We need a see-through cover for the round bay in which a toy quadcopter travels. Heights are from the table, y from the bay's centre toward the hinge.

The bay's rim is 47.5 mm across. It lies at 29.1 mm in the middle and falls 5.4° toward the front. The aircraft's four hubs reach 35.5 mm, up to 17.5 mm from the bay's centre. Its blades are turned along the bay's wall before the cover shuts; they then reach 34.1 mm at 20 mm from the centre. The hinge is a 2 x 16 mm spring pin along x, at y 22.3 and height 33.5, pressed through a housing knuckle 10 mm wide. At the front, inside the bay, is a fixed catch 6 mm wide: its underside is at 21.2 mm and its edge, 0.5 mm high, at y −20.15.

The cover must snap shut, open with one fingertip, and survive a child's handling. Yearly need: 200,000.

Clear PC is chosen because the same piece has to be a window, a hinge and a spring, and a brittle clear plastic would crack at the lugs. It is moulded in a polished tool.

The dome is 1.2 mm thick and reaches 38.2 mm in the middle. It falls toward its edge, and clears the hubs and the turned blades by about 0.8 mm. Its lower edge is cut to the rim's slope.

Two lugs, each 3 mm wide, straddle the knuckle with 0.15 mm on each side. The notch between them has 1 mm corners, because it carries the hinge's load.

The latch is a tongue 11 mm wide and 1.2 mm thick, cut free from the dome's front. Its barb bites 0.6 mm under the catch. The lid swings about a hinge that lies higher, so the barb meets the catch's edge about 0.3 mm further forward, and the tongue must yield 0.9 mm. Over a free length of about 15 mm, snapping shut strains it by 1.5 x 1.2 x 0.9 / 15² = 0.7 %. A 2.5 mm ledge on the tongue lets the same fingertip press it in and lift the lid. The ledge is only 6 mm below the tongue's root, so opening strains it more: up to 3 x 1.2 x 0.9 / (6 x (3 x 15 − 6)) = 1.4 %. PC bears about 2 % in repeated use, but only without notches.

Sharp inner corners at the tongue's root and at the ends of the slits beside it can double that strain, to 2.8 %, and start a crack. So these corners are rounded to 0.5 mm, 0.4 of the tongue's thickness, which holds the rise to about 1.3 times: 1.4 x 1.3 = 1.8 %. The slits run on 1.2 mm into the roof behind the tongue, so that their round ends lie clear of its root.

The model, in build123d:

```python
"""Lid. Drawn shut, on the bay's rim."""

import math
from build123d import *

SMALL_EDGE = 0.3
BAY_R = 23.7
RIM_Z, RIM_SLOPE = 29.1, 5.4
HINGE_Y = 22.3
HINGE_Z = 33.5
KNUCKLE_W = 10
PIN_D = 2
LID_WALL = 1.2
LID_TOP = 38.2
LID_EDGE_Z = 36.9
LID_EDGE_R = 7.5
LUG_W = 3
LUG_R = 2.3
LUG_PLAY = 0.15
LID_NOTCH_Y = 19.1
LID_NOTCH_R = 1
TONGUE_W, TONGUE_T, TONGUE_Y, TONGUE_Z, TONGUE_SLIT, TONGUE_LEAN = 11, 1.2, -19.9, 19.3, 1.1, 0.3
LIFT, LIFT_Z = (9, 2.5, 1.1), 29.4  # the ledge by which a fingertip presses the tongue in and lifts the lid
ROOT_R, SLIT_RUN = 0.5, 1.2  # radius at the tongue's root and the slits' ends, and how far the slits run on behind the tongue
CATCH_W = 6
CATCH_Z = 21.2
CATCH_PLAY = 0.25
CATCH_BITE = 0.6
CREST_Z = CATCH_Z - CATCH_PLAY


def polar(radius, angle):
    return Vector(radius * math.cos(math.radians(angle)), radius * math.sin(math.radians(angle)))


def tan(angle):
    return math.tan(math.radians(angle))


def contour(arcs, inset=0.0, z=0.0):
    """A face bounded by arcs (x, y, radius) and their tangents, anticlockwise; a negative radius is a hollow."""
    arcs = [(Vector(x, y, z), r - inset) for x, y, r in arcs]
    pairs = list(zip(arcs, arcs[1:] + arcs[:1]))
    normals = [math.degrees(math.atan2((b - a).Y, (b - a).X) - math.acos((ra - rb) / (b - a).length)) for (a, ra), (b, rb) in pairs]
    edges = []
    for k, ((a, ra), (b, rb)) in enumerate(pairs):
        start, end = normals[k - 1], normals[k]
        sweep = (end - start) % 360 - (360 if ra < 0 else 0)
        edges.append(Edge.make_three_point_arc(a + polar(ra, start), a + polar(ra, start + sweep / 2), a + polar(ra, end)))
        edges.append(Edge.make_line(a + polar(ra, end), b + polar(rb, end)))
    return Face(Wire(edges))


def drafted(arcs, z0, z1, draft=1.0, inset=0.0):
    """A prism of a contour that has its size at z0 and narrows toward z1."""
    return Solid.make_loft([contour(arcs, inset + abs(z - z0) * tan(draft), z).outer_wire() for z in (z0, z1)], ruled=True)


def oblong(length, width, radius, x=0.0, y=0.0):
    """The arcs of a rectangle with round corners."""
    return [(x + i * (length / 2 - radius), y + j * (width / 2 - radius), radius) for i, j in ((1, -1), (1, 1), (-1, 1), (-1, -1))]


def brick(x0, x1, y0, y1, z0, z1):
    return Solid.make_box(x1 - x0, y1 - y0, z1 - z0, Plane((x0, y0, z0)))


def slab(points, half_width, plane=Plane.XZ):
    """A side outline, extruded to both sides of its plane."""
    face = plane * Face(Wire.make_polygon(points))
    return Solid.extrude(face.moved(Location(plane.z_dir * -half_width)), plane.z_dir * 2 * half_width)


def rounded_end(solid, radius, end=-1):
    """The solid with the edge of its top (or, with end 0, its bottom) face rounded."""
    return solid.fillet(radius, solid.faces().sort_by(Axis.Z)[end].edges())


RIM = Plane((0, 0, RIM_Z), x_dir=(1, 0, 0), z_dir=(0, -tan(RIM_SLOPE), 1))


def lid_form(wall=0.0):
    """The lid as a solid dome; with a wall given, the room in it."""
    foot, side = RIM_Z - 4 - wall, BAY_R - 0.2 - wall
    with BuildPart() as dome:
        with BuildSketch(Plane.XZ) as section:
            with BuildLine():
                Polyline((0, LID_TOP - wall), (0, foot), (side + 0.3, foot), (side, LID_EDGE_Z - wall * 0.85))
                TangentArc((0, LID_TOP - wall), (side, LID_EDGE_Z - wall * 0.85), tangent=(1, 0))
            make_face()
            fillet(section.vertices().sort_by_distance((side, LID_EDGE_Z, 0))[0], LID_EDGE_R - wall)
        revolve(axis=Axis.Z)
    return dome.part


def thumb_recess():
    """The gap in the lid's front in which the latch tongue hangs; it runs on into the roof behind the tongue."""
    back, foot = TONGUE_Y + TONGUE_T + SLIT_RUN, RIM_Z - 3
    side = slab([(-BAY_R - 3, foot), (back, foot), (back + TONGUE_LEAN, LID_TOP), (-BAY_R - 3, LID_TOP)], TONGUE_W, Plane.YZ)
    return side & drafted(oblong(TONGUE_W + 2 * TONGUE_SLIT + 0.4, 20, 1, 0, TONGUE_Y), LID_TOP + 1, TONGUE_Z, 1)


def knuckle_room():
    """The notch between the lid's lugs; its corners are round, for they carry the hinge's load."""
    return drafted(oblong(KNUCKLE_W + 2 * LUG_PLAY, 8, LID_NOTCH_R, 0, LID_NOTCH_Y + 4), RIM_Z, LID_TOP, 0)


back, barb, crest = TONGUE_Y + TONGUE_T, TONGUE_Y - CATCH_PLAY - CATCH_BITE, CREST_Z
width, reach, thick = LIFT
with BuildPart() as lugs:
    with BuildSketch(Plane.YZ.offset(KNUCKLE_W / 2 + LUG_PLAY)):
        with Locations((HINGE_Y, HINGE_Z)):
            Circle(LUG_R)
    extrude(amount=LUG_W)
    fillet(lugs.edges().group_by(Axis.X)[-1], SMALL_EDGE)
    mirror(about=Plane.YZ)
tongue = slab([(TONGUE_Y + TONGUE_LEAN, LID_TOP), (TONGUE_Y, crest), (TONGUE_Y + 0.3, TONGUE_Z), (back - 0.03, TONGUE_Z), (back, crest), (back + TONGUE_LEAN, LID_TOP)], TONGUE_W, Plane.YZ)
band = slab([(x * side, z) for side in (1, -1) for x, z in ((TONGUE_W / 2 - 0.4, TONGUE_Z), (TONGUE_W / 2, crest), (TONGUE_W / 2 - 0.25, LID_TOP))[::side]], BAY_R)
tongue &= band
with BuildPart() as slits:
    add(thumb_recess())
    add([tongue, band & brick(-TONGUE_W, TONGUE_W, TONGUE_Y + TONGUE_T / 2, 0, 0, LID_TOP + 1)], mode=Mode.SUBTRACT)  # the tongue and the roof behind it stay
    fillet([edge for edge in slits.edges() if edge.length > 10 and (edge @ 0.5).Y > back], ROOT_R)  # the slits' ends
ledge = rounded_end(drafted(oblong(width, 2 * reach, reach - 1, 0, TONGUE_Y + TONGUE_LEAN / 2), LIFT_Z, LIFT_Z + thick), SMALL_EDGE)
with BuildPart() as lid:
    add(lid_form())
    add([lid_form(LID_WALL), RIM * brick(-30, 30, -30, 30, -15, 0), slits.part], mode=Mode.SUBTRACT)
    add(tongue & (lid_form(LID_WALL / 2) + brick(-TONGUE_W, TONGUE_W, -BAY_R, 0, 0, RIM_Z - 2)))
    fillet(lid.edges().sort_by_distance((0, back, LID_TOP - 2 * LID_WALL))[0], ROOT_R)  # the tongue's root, under the roof
    add(slab([(TONGUE_Y + 0.6, crest), (barb, crest), (barb, crest - 0.4), (TONGUE_Y + 0.6, TONGUE_Z + 0.1)], CATCH_W / 2, Plane.YZ))
    add(ledge & brick(-width, width, -BAY_R, back - 0.3, RIM_Z, LID_TOP))
    add(knuckle_room(), mode=Mode.SUBTRACT)
    add(lugs.part)
    with Locations((0, HINGE_Y, HINGE_Z)):
        Cylinder(PIN_D / 2, 2 * BAY_R, rotation=(0, 90, 0), mode=Mode.SUBTRACT)

result = lid.part
```
